- Ties the two outer bars of a crawler's scissor lift together near their feet, so that they swing as one.
- The bars are 6 mm thick, with 95.6 mm between their inner faces.
- The rod's axis lies 20 mm along the bar from its foot pivot and 15 mm above its centre line.
- With the lift folded, a 19 mm tube passes under the rod, its axis 18 mm below the rod's.
- Load: on a side slope the platform pushes about 25 N sideways at the bars' far ends, 360 mm away.
- Stands in sewage and silt, and is hosed down.
- One per lift, 100 lifts a year.

The rod sets the bars' spacing and keeps them square, so its two end faces matter more than its skin. Round 316 bar of 10 mm is used as it comes; it is faced to 95.6 mm and tapped M5 at both ends, 10 mm deep. One screw through each bar pulls it against the end face.

The side push gives 25 × 0.36 = 9 N m, half at each end. On a 10 mm bar (98 mm³) that is 46 MPa. The folded lift leaves 18 − 9.5 = 8.5 mm above the tube, and the rod takes 5 of them. A thinner bar would also bear the load, but it would give the screwed joint a smaller face to stand on.

The part in OpenSCAD (millimetres):

```openscad
// Lower rod.

$fn = 96;

EDGE = 0.4;  // lead-in of shafts, seats and pin holes
BAR_T = 6;
RAIL_X = 55;
BUSH_FLANGE = 1;
END_PLAY = 0.2;
OUTER_X = RAIL_X - BUSH_FLANGE - END_PLAY - BAR_T;
LOWER_ROD_D = 10;

SCREW = 5;
PITCH = 0.8;
TAP_DRILL = SCREW - PITCH;
THREAD_DEPTH = 10;

eps = 0.01;

// A round bar along z, centred, with a lead-in at both ends.
module shaft(d, half) {
    r = d / 2;
    rotate_extrude()
        polygon([
            [0, -half],
            [r - EDGE, -half],
            [r, -half + EDGE],
            [r, half - EDGE],
            [r - EDGE, half],
            [0, half]
        ]);
}

// A blind tapped hole, down from z = 0, with a drill point at its floor.
module tapped(depth) {
    r = SCREW / 2;
    core = TAP_DRILL / 2;
    floor_z = depth + 2 * PITCH;
    rotate_extrude()
        polygon([
            [0, eps],
            [r, eps],
            [r, -depth],
            [core, -depth],
            [core, -floor_z],
            [0, -floor_z - 0.364 * core]
        ]);
}

difference() {
    shaft(LOWER_ROD_D, OUTER_X);

    // left end, right end
    for (end = [0, 1])
        mirror([0, 0, 1 - end])
            translate([0, 0, OUTER_X])
                tapped(THREAD_DEPTH);
}
```
